Fingers turn a small handwheel by this piece, up to a few dozen turns at a time. It screws into an M5 through thread, 24.5 mm from the wheel's axis, where the wheel is 15 mm thick. Measured from the wheel's axis, the outer face is flat to 29.5 mm and then rounds off. An end nut with a 20 mm washer sits at the centre and needs a spanner round it.

Hand force is up to 30 N, at worst right at the tip. The piece should not work loose or trap skin, and oily hands must find it comfortable. Expect coolant and chips. We make 3,000 a year, one to each machine accessory.

A fixed, one-piece peg is enough for a wheel this small; the fingers slip round it as it turns. I turn it from free-cutting steel, tumble it smooth and blacken it.

The grip is 28 mm long and tapers from 10 mm at the root to 7.5 mm at the tip, with a 2 mm rounded end. The 10 mm root just fills the flat on the wheel, so it seats squarely, and it leaves 9.5 mm between handle and end washer for the spanner.

The M5 stud is 12 mm long and stays inside the 15 mm wheel. A 2 mm relief beside the shoulder lets the thread run out, so the shoulder pulls down tight; thread lock keeps it there. The relief is the weakest section, 3.8 mm across. With 30 N at the tip, 30 mm away, bending is 900 N mm / 5.4 mm³ = 167 MPa, which this steel carries.

The part in FreeCAD (millimetres):

```python
"""Handle. Its origin is on its own axis, in the shoulder that seats on the wheel's outer face; z points away from the wheel."""

import FreeCAD as App
import Part
from FreeCAD import Vector

CHAMFER = 0.5
PITCH = {3: 0.5, 4: 0.7, 5: 0.8, 6: 1, 8: 1.25, 10: 1.5, 12: 1}  # ISO threads, coarse but for M12
HANDLE_L, HANDLE_ROOT_D, HANDLE_TIP_D, HANDLE_TIP_R, HANDLE_M = 28, 10, 7.5, 2, 5
STUD_L = 12


def half_section(*points):
    """The face to revolve about z, from its (radius, z) corners."""
    corners = [Vector(r, 0, z) for r, z in points]
    return Part.Face(Part.makePolygon(corners + corners[:1]))


def land(d, z0, z1, c0=CHAMFER, c1=CHAMFER):
    """Corners of a diameter that runs from z0 up to z1, with a chamfer at each end (negative in a bore)."""
    return list(dict.fromkeys([(d / 2 - c0, z0), (d / 2, z0 + abs(c0)), (d / 2, z1 - abs(c1)), (d / 2 - c1, z1)]))


def relief(m, neck=2):
    """Diameter and width of the groove in which a thread ends."""
    return m - 1.5 * PITCH[m], max(neck, 2 * PITCH[m])


def stud(m, length, neck=2):
    """Corners of a thread that hangs from z = 0, from its tip up to its relief."""
    d, w = relief(m, neck)
    return [(0, -length), *land(m, -length, -w, (m - d) / 2, 0), *land(d, -w, 0, 0, 0)]


handle = half_section(
    *stud(HANDLE_M, STUD_L), (HANDLE_ROOT_D / 2, 0), (HANDLE_TIP_D / 2, HANDLE_L), (0, HANDLE_L)
).revolve(Vector(0, 0, 0), Vector(0, 0, 1), 360)
tip_edges = [e for e in handle.Edges if e.CenterOfMass.z > HANDLE_L - 0.01]
handle = handle.makeFillet(HANDLE_TIP_R, tip_edges)

result = handle
Part.show(result)
```
